The rod of a small air cylinder has a single guide, and this is it. The rod is 15.85 mm (h6) and slides 6.35 mm at up to 300 mm/s, with about 0.04 mm of play wanted. The guide sits in an aluminium cap, in a 19.05 mm H7 bore entered from the mounting face. At 11.5 mm below that face the bore narrows to 18.7 mm by a 45° step. An O-ring lies beyond, and the guide's inner end must close its groove at 11.8 mm. Air behind the ring pushes outward with 107 N, and nothing else retains the guide. Nothing may stand proud of the mounting face. Expect stray side loads of 50 N on the rod's tip, 22 mm outside the face, and no oiling in service. Make 1,500 a year.

With no oiling in service, I choose oil-filled sintered bronze, turned from cored bar. Bore and outside are cut in one chucking so that they run true.

The outside is 19.11 mm, 0.06 mm over its seat. With js7 on the piece and H7 on the seat, at least 0.028 mm of interference remains to hold against the 107 N. Pressing in closes the bore by about 0.05 mm, so I machine it to 15.94 mm; it ends near 15.89 mm and gives the 0.04 mm of play.

The length is 11.7 mm, as long as the cap allows, to spread the side load. A 0.3 mm chamfer at the inner end starts the press and then lands on the 45° step, which sets the depth without a gauge. The outer end stays 0.1 mm below the mounting face. Small 0.15 mm breaks on the bore's edges keep them from scraping the rod.

The part in build123d (millimetres):

```python
"""Bushing. The end that goes in first is z = 0."""

from build123d import *

INCH = 25.4
front_t = 15
fine_break = 0.15
lead_in = 0.3
rod_d = 15.85
rod_play = 0.04  # running fit
bushing_seat_d = 0.75 * INCH
bushing_od = bushing_seat_d + 0.06  # press fit
bushing_closure = 0.05  # pressing closes the bore by this; it is drawn unclosed
bushing_id = rod_d + rod_play + bushing_closure  # as machined
rod_gland_w = 2.4
rod_gland_floor = 0.8  # bears no pressure
bushing_depth = front_t - rod_gland_floor - rod_gland_w  # to the bushing's inner end
bushing_length = bushing_depth - 0.1  # never proud of the mounting face


def half_section(points):
    """A closed outline of (radius, z) points, to be revolved about Z."""
    with BuildSketch(Plane.XZ) as section:
        with BuildLine():
            Polyline(*points, close=True)
        make_face()
    return section.sketch


inside, outside, top = bushing_id / 2, bushing_od / 2, bushing_length
wall = half_section([
    (inside + fine_break, 0), (outside - lead_in, 0), (outside, lead_in), (outside, top - fine_break),
    (outside - fine_break, top), (inside + fine_break, top), (inside, top - fine_break), (inside, fine_break)])
with BuildPart() as bushing:
    revolve(wall, Axis.Z)

result = bushing.part
```
